Design the housing of a lamp's swivel; 3,000 a year, visible, indoors. Datum is the centre of a 16 mm ball inside; the arm lies behind.

- The ball tilts on two 4 mm cross pins, which reach 10 mm from the centre and must turn freely here. Its 10 mm stem points forward and must stop at about 65° down and 26° up.
- From 3.8 to 10 mm behind the centre are a cup and springs, 16 mm across.
- Then comes the arm's socket, on which this part turns: 14.9 mm across to 17 mm behind, a 45° cone down to 12.9 mm across, then straight to 29 mm behind.
- A 4 mm stop pin, 5 mm long, is held 13 mm behind the centre, on the underside. Its inner end is 5 mm from the axis.

The springs press with 330 N, from socket to pins. Everything but the pins enters from the front.

The housing closes the spring's force between pins and cone. Brass C360 turns cleanly, runs well on a steel cone and takes chrome.

The outside is 20 mm and the front bore 16.2 mm, a wall of 1.9 mm. Each pin bears with 165 N on 4 by 1.9 mm, 22 MPa, in a 4.1 mm hole. From 10.2 mm behind the centre the bore narrows to 15 mm; the wall of 2.5 mm there grips the stop pin in a reamed 3.97 mm hole. A 45° seat then leads down to a 13 mm bore, and the outside tapers to 15 mm at the rear.

The rim is 5 mm ahead of the centre, where its inner edge stops the stem at 26.5° up. Below, a notch 10.6 mm wide lets the stem down. Its round end, 2 mm behind the centre, stops it at 65°.

CAD program (CadQuery, mm):

```python
"""Swivel shell. Notched for the stem. Behind the springs its wall is thicker, and takes the stop pin."""

import cadquery as cq

CHAMFER = 0.7
PIN_SEAT = 3.97
PIN_HOLE = 4.1
SHELL_D, SHELL_BORE, SHELL_NECK, SHELL_END_D, SHELL_END_BORE = 20, 16.2, 15, 15, 13
SHELL_FRONT, SHELL_STEP, SHELL_BARREL, SHELL_L, NOTCH_W, NOTCH_Z = 5, 10.2, 15, 26, 10.6, -2
SEAT_Z = 17
STOP_Z = 13


def seat(play):
    """The 45 degree cone on which the shell turns, as (radius, z) at its two ends."""
    return [(d / 2 - play, (d - SHELL_NECK) / 2 - play - SEAT_Z) for d in (SHELL_NECK, SHELL_END_BORE)]


outer, bore = SHELL_D / 2, SHELL_BORE / 2
shell = (
    cq.Workplane("XZ")
    .polyline([(bore, SHELL_FRONT), (bore, -SHELL_STEP), (SHELL_NECK / 2, -SHELL_STEP), *seat(0), (SHELL_END_BORE / 2, -SHELL_L),
               (SHELL_END_D / 2, -SHELL_L), (outer, -SHELL_BARREL), (outer, SHELL_FRONT - CHAMFER), (outer - CHAMFER, SHELL_FRONT)])
    .close()
    .revolve(360, (0, 0, 0), (0, 1, 0))
)
notch = cq.Workplane("XZ").moveTo(0, NOTCH_Z + SHELL_D / 2).slot2D(SHELL_D, NOTCH_W, 90).extrude(SHELL_D)
pin_seat = cq.Workplane("XZ").moveTo(0, -STOP_Z).circle(PIN_SEAT / 2).extrude(SHELL_D)
pin_hole = cq.Workplane("YZ").circle(PIN_HOLE / 2).extrude(SHELL_D, both=True)

result = shell.cut(notch).cut(pin_seat).cut(pin_hole)
```
